Under an air gripper, two racks and a pinion run in a cavity that needs a cover, 400 a year. The cover lies in a recess 91 mm long, 50.8 mm wide and 6 mm deep, and must stay below the mounting face around it. Measured from the pinion's axis at the middle, four #8-32 low-head screws (head 6.86 × 2.16 mm) sit at (24, 20.3), (40, 20.3), (−24, −20.3) and (−40, −20.3); the pinion's 8 mm hardened pivot stands 3.4 mm past the recess floor, and its free end must be held against 0.8 kN sideways and kept from dropping out.

The cover is a bearing support as well as a lid, so I make it of S235 steel: a laser-cut blank, drilled, milled and reamed from one zero, then faced to 5.7 mm. That leaves it 0.3 mm below the mounting face. Nickel plating keeps rust off.

The pivot enters a blind socket of 8.03 mm, 3.7 mm deep, which supports its end and shuts it in. Its bottom is milled flat: with 0.6 mm of run-out for the reamer it goes 4.3 mm deep and leaves 1.4 mm of steel, which a 118° drill point, 2.4 mm long, would break through. The socket alone places the cover. The screw holes are 4.8 mm for 4.17 mm screws, so they don't fight it.

The side load then passes by friction: 0.8 kN / (4 × 0.15) = 1.3 kN of clamping per screw, which a #8-32 gives easily. Counterbores 2.4 mm deep sink the heads and leave 3.3 mm of steel under them. At 90.4 mm long, the cover has 0.3 mm free at each end of the recess.

The part in build123d (millimetres):

```python
"""Bottom cover."""

import math
from build123d import *

LEAD_IN = 0.4
REAM_STOCK, REAM_RUN_OUT = 0.2, 0.6
WAYS = (-1, 1)  # a pair of screws each way from the middle
BODY_W = 50.8
RECESS_Z = 6
COVER_L = 90.4
COVER_SUNK = 0.3
COVER_T = RECESS_Z - COVER_SUNK
COVER_SCREWS = [(way * x, way * 20.3) for way in WAYS for x in (24, 40)]  # beside the racks
COVER_HOLE_D = 4.8
COVER_SINK_D = 7.6
COVER_SINK_DEPTH = 2.4
PIVOT_SLIP_D = 8.03
PIVOT_SOCKET = 3.7
UP, DOWN = (Align.CENTER, Align.CENTER, Align.MIN), (Align.CENTER, Align.CENTER, Align.MAX)


def facing(point, normal):
    """A place on a face, z out of the metal."""
    return Plane(origin=point, z_dir=normal).location


def flat_hole(d, depth):
    Cylinder(d / 2, depth, align=DOWN, mode=Mode.SUBTRACT)


def mouth(d, size=LEAD_IN, angle=90):
    Cone(d / 2, d / 2 + size * math.tan(math.radians(angle / 2)), size, align=DOWN, mode=Mode.SUBTRACT)


def reamed_hole(d, depth):
    flat_hole(d - REAM_STOCK, depth + REAM_RUN_OUT)
    flat_hole(d, depth)
    mouth(d)


with BuildPart() as cover:
    Box(COVER_L, BODY_W, COVER_T, align=UP)
    with Locations(*[facing((x, y, 0), (0, 0, -1)) for x, y in COVER_SCREWS]):
        flat_hole(COVER_HOLE_D, COVER_T)
        flat_hole(COVER_SINK_D, COVER_SINK_DEPTH)
    with Locations((0, 0, COVER_T)):  # carries the pivot's lower end, and keeps it in
        reamed_hole(PIVOT_SLIP_D, PIVOT_SOCKET)

result = cover.part
```
